The camera head of a pipe crawler has two fork arms, one with gears and one with wiring in an open room. We want one cover that closes either.

Measure forward from the arm's rear edge and up from its middle. The arm is 125 long and 70 high, with a round front end of 35 mm radius and rear corners of 5 mm. Its rim is 12 wide and holds a 1.5 mm O-ring cord, 9 mm in from the edge. M3 threads stand at (4, 0), (19, ±31), (59, ±31), (99.1, ±29.7) and (121, 0). Gears or plugs stand up to 3.6 mm above the rim, and must not be pressed. One gear turns loose on a plain pin: only the cover keeps it from sliding off, so that gear may touch the cover lightly.

There may be 1 bar of difference in either direction. The outside scrapes along pipe walls. Each head takes two covers, which makes 80 a year.

The cover is symmetrical about its long axis, so one piece fits both arms. I mill it from 6061-T6 plate, 6 mm thick, the sealing face first.

A recess 3.8 mm deep gives the gears 0.2 mm of room, which is little enough to keep the loose one on its pin and in mesh. It begins 12 mm in from the edge, so the O-ring bears on an unbroken flat. The floor left over it is 2.2 mm thick and 46 mm wide. At 1 bar it sees about 0.5 × 0.1 × 46² / 2.2² = 22 MPa and gives some 0.02 mm, so it doesn't press on the gears under water either.

Air inside pushes on about 5270 mm² within the cord: 527 N, or 66 N on each of eight screws. Their heads sit in 6 mm counterbores, level with the outer face. A 4 mm chamfer round the outer rim helps the head to slide past pipe joints, though the screw heads stand out of it on their outer side.

The model, in CadQuery:

```python
"""Cheek cover."""

from math import cos, radians, sin
import cadquery as cq

CLEAR = {2.5: 2.9, 3: 3.4, 4: 4.5, 5: 5.5, 6: 6.6, 8: 9}
FORK_R = 35
PAN_Y = -90
COVER_T = 6
COVER_CHAMFER = 4
COVER_EDGE, COVER_SEAT = 4, 3
COVER_SCREWS = [(y, s * (FORK_R - COVER_EDGE)) for y in (-19, -59) for s in (1, -1)] + [(-COVER_EDGE, 0)]
COVER_SCREWS += [(PAN_Y - (FORK_R - COVER_EDGE) * cos(radians(a)), (FORK_R - COVER_EDGE) * sin(radians(a))) for a in (-73, 0, 73)]
ARM_RIM = 12
COVER_RECESS = 3.8


def turned(*profile):
    """A body of revolution about z from (diameter, z) corners."""
    points = [(d / 2, z) for d, z in profile]
    return cq.Workplane("XZ").polyline(points).close().revolve(360, (0, 0), (0, 1))


def counterbore(body, places, seat, size, diameter, height, depth):
    """Screw holes whose heads bear on the places."""
    tool = turned((0, height), (diameter, height), (diameter, 0), (CLEAR[size], 0), (CLEAR[size], -depth), (0, -depth)).val()
    tools = cq.Workplane("XY", origin=(0, 0, seat)).pushPoints(places).eachpoint(lambda place: tool.moved(place))
    return body.cut(tools)


def cheek(inset):
    """Outline of an arm and its cover: x runs to the tail, y is the height."""
    return (
        cq.Sketch()
        .push([(PAN_Y, 0)])
        .circle(FORK_R - inset)
        .reset()
        .push([((PAN_Y - inset) / 2, 0)])
        .rect(-PAN_Y - inset, 2 * (FORK_R - inset))
        .reset()
        .clean()
        .vertices(">X")
        .fillet(ARM_RIM + 4.5 - inset if inset else COVER_CHAMFER + 1)
        .reset()
    )


cover = cq.Workplane("XY").placeSketch(cheek(0)).extrude(COVER_T)
cover = cover.faces(">Z").edges().chamfer(COVER_CHAMFER)
cover = cover.cut(cq.Workplane("XY").placeSketch(cheek(ARM_RIM)).extrude(COVER_RECESS))
cover = counterbore(cover, COVER_SCREWS, COVER_SEAT, 3, 6, COVER_T, COVER_T)

result = cover
```
